- Passes a track-tensioning spring's push to a bearing block that slides under a beam.
- Datum: underside of the 4 mm slide plate from which it hangs, at the plate's rear end.
- In front, 20 mm from that end, stands the end of the block's foot, 14 mm deep from the datum downward.
- Behind, a coil spring, 25 mm outside, bears with its axis 8 mm below the datum.
- A guide pin, 12 mm in diameter, stands out along that axis through the spring and has to be held firmly.
- The spring's axis lies 13 mm inside the plate's outer edge.
- Load: up to 2.5 kN along the axis, part of it through the pin when the spring reaches its stop.
- Exposed to mud thrown by the track. Needed: 1,200 a year.

This is a block in compression with one hole, so it is sawn from 20 mm square S235 bar and drilled. The bar's 20 mm fills the space between the plate's end and the foot. The front face therefore backs onto the foot, and the weld to the plate doesn't carry the whole push.

The cut length, 26 mm, lies across the carrier. It is centred on the spring's axis, reaches the plate's outer edge and covers the spring's 25 mm diameter. The spring stands 4.5 mm above the datum, where the end of the slide plate supports it too.

The hole is 12.1 mm, an easy fit for the pin, and goes right through at 8 mm below the top. This leaves 6 mm of steel under it. A through hole also lets the pin be welded from the front, away from the face on which the spring sits.

The part in OpenSCAD (millimetres):

```openscad
// Slide lug.

$fn = 96;

beam_bottom = 135;
pad_t = 6;
slide_lug = 20;
slide_lug_w = 26;
jack_z = beam_bottom - 14;
pillow_z = beam_bottom - pad_t;
spring_pin_hole = 12.1;
along = [0, 90, 0];
eps = 0.01;

module lug() {
    difference() {
        translate([0, -slide_lug_w / 2, -slide_lug])
            cube([slide_lug, slide_lug_w, slide_lug]);
        translate([slide_lug / 2, 0, jack_z - pillow_z])
            rotate(along)
                cylinder(d = spring_pin_hole, h = slide_lug + 2 * eps, center = true);
    }
}

lug();
```
